A belt conveyor's side rail is a channel, open outward, that holds screw heads and stop cables. This part closes one 6,000 mm length. Positions run from the rail's outer end and its underside.

- Channel mouth: 19.5 to 112 mm high, between lips 2.5 mm thick.
- Cables in slim conduit leave at 254, 2,060 and 2,680 mm, 40 mm up. They are fitted first.
- So is a starter box, 15 mm outside the rail from 2,170 to 2,570 mm.
- With the part in place, a hexagon key must reach screws 29 and 40 mm up, near 2,800 and 3,400 mm.
- At 6,000 mm, fingers must reach a cable plug 61 mm up. An end cap hides the first 50 mm, a removable cover the last 52. The cover's inside stands 1 mm off the rail at top and bottom, 7 at mid-height.
- Dry, dusty hall; swings of 10 K.
- 300 a year.

The section is the same over the whole length, so I extrude it in rigid PVC, saw it and pierce the openings.

- **Hold:** two 1.4 mm legs spring in behind the rail's lips, with barbs of 0.8 mm. They have 0.35 mm of play behind the lips, because two extrusions with wide tolerances meet there.
- **Face:** 1.6 mm thick and bowed by 4 mm. It stands 5.6 mm off the rail at most, and so passes under the cover.
- **Length:** 5,990 mm, 5 mm short at each end. PVC grows more than aluminium: 5.99 m × 0.047 mm/m K × 10 K = 2.8 mm.
- **Cable notches:** three, 25 mm wide and open at the lower edge. The strip can thus be lowered behind the starter box and over the cables.
- **Key windows:** two of 70 × 30 mm. They start 22 mm up, just above the lower leg, which runs on unbroken below them.
- **Plug:** the inner end is cut back by 42 mm over a height of 40 mm, all of it under the cover.

The model, in build123d:

```python
"""Tail strip far."""

from functools import cache
from build123d import *

Y = Vector(0, 1, 0)
TAIL, HEAD = ENDS = (-1, 1)
LENGTH = 11000
RAIL_W = 25
CAP_NOSE = 100
RAIL_END = LENGTH / 2 - CAP_NOSE
JOINTS_X = (600, 4800)
SECTIONS = dict(tail=(-RAIL_END, JOINTS_X[0]), middle=JOINTS_X, head=(JOINTS_X[1], RAIL_END))
RAIL_FOOT_H, LIP_T, LIP_LOW, LIP_HIGH = 15.5, 2.5, 19.5, 112
END_HOLES_H = (32, 90)
SPLICE_MID_H = sum(END_HOLES_H) / 2
STRIP_T, STRIP_BULGE, STRIP_LAP, STRIP_END_GAP = 1.6, 4, 1.5, 5
BARB_L = 2
SNAP_PLAY = 0.05
STRIP_LEG_T, STRIP_BARB, STRIP_PLAY = 1.4, 0.8, 0.35  # two extrusions meet here, with their wide tolerances
HATCH_DX, HATCH_H = 27, 40  # under each joint cover, the far strips are cut back for the fingers that part the stop cable
SNUBS_X = (-2600, -2000)
WINDOW, WINDOW_DX, WINDOW_H = (70, 30, 6), 17, 37  # in the far strip, over each tracking screw
BOX_X = -3030
BOX_L = 400
STOP_X = 5290
STOP_CASE = 68
NOTCH_W = 25
NOTCH_H = 40
NOTCH_DX = 110
NOTCHES_X = {e: (e * (STOP_X - STOP_CASE / 2 - NOTCH_DX), BOX_X + e * (BOX_L / 2 + NOTCH_DX)) for e in ENDS}


@cache
def strip_section():
    low, high = LIP_LOW - STRIP_LAP, LIP_HIGH + STRIP_LAP
    mid, catch = (low + high) / 2, RAIL_W - LIP_T - STRIP_PLAY
    root, leg = RAIL_W + STRIP_T / 2, LIP_LOW + SNAP_PLAY
    with BuildSketch(Plane.YZ) as sketch:
        with BuildLine():
            for y in (RAIL_W, RAIL_W + STRIP_T):
                ThreePointArc((y, low), (y + STRIP_BULGE, mid), (y, high))
            for z in (low, high):
                Line((RAIL_W, z), (RAIL_W + STRIP_T, z))
        make_face()
        hook = [(root, leg), (root, leg + STRIP_LEG_T), (catch - BARB_L, leg + STRIP_LEG_T), (catch - BARB_L, leg + 0.4), (catch, LIP_LOW - STRIP_BARB), (catch, leg)]
        Polygon(*hook, align=None)
        Polygon(*((y, 2 * mid - z) for y, z in reversed(hook)), align=None)
    return sketch.sketch


def strip(section):
    x0, x1 = SECTIONS[section]
    with BuildPart() as part:
        extrude(strip_section(), (x1 - x0) / 2 - STRIP_END_GAP, both=True)
    return part.part


def strip_openings(section):
    """The far strip's cable notches, tracking windows and plug hatches, each as (shape, x, z), x from the strip's middle, z from the rail's underside."""
    x0, x1 = SECTIONS[section]
    with BuildSketch() as notch:
        Circle(NOTCH_W / 2)
        Rectangle(NOTCH_W, NOTCH_H - RAIL_FOOT_H, align=(Align.CENTER, Align.MAX))
    with BuildSketch() as window:
        RectangleRounded(*WINDOW)
    with BuildSketch() as hatch:
        SlotCenterToCenter(2 * HATCH_DX, HATCH_H)
    found = [(notch.sketch, x, NOTCH_H) for e in ENDS for x in NOTCHES_X[e]]
    found += [(window.sketch, x + e * WINDOW_DX, WINDOW_H) for x, e in zip(SNUBS_X, ENDS)]
    found += [(Pos(-e * HATCH_DX, 0) * hatch.sketch, x + e * HATCH_DX, SPLICE_MID_H) for x in JOINTS_X for e in ENDS]
    return [(shape, x - (x0 + x1) / 2, h) for shape, x, h in found if x0 < x < x1]


section = "tail"

plain, openings = strip(section), strip_openings(section)
with BuildPart() as part:
    add(plain)
    for shape, x, h in openings:
        extrude(Plane.XZ * Pos(x, h) * shape, 2 * RAIL_W, dir=Y, mode=Mode.SUBTRACT)

result = part.part
```
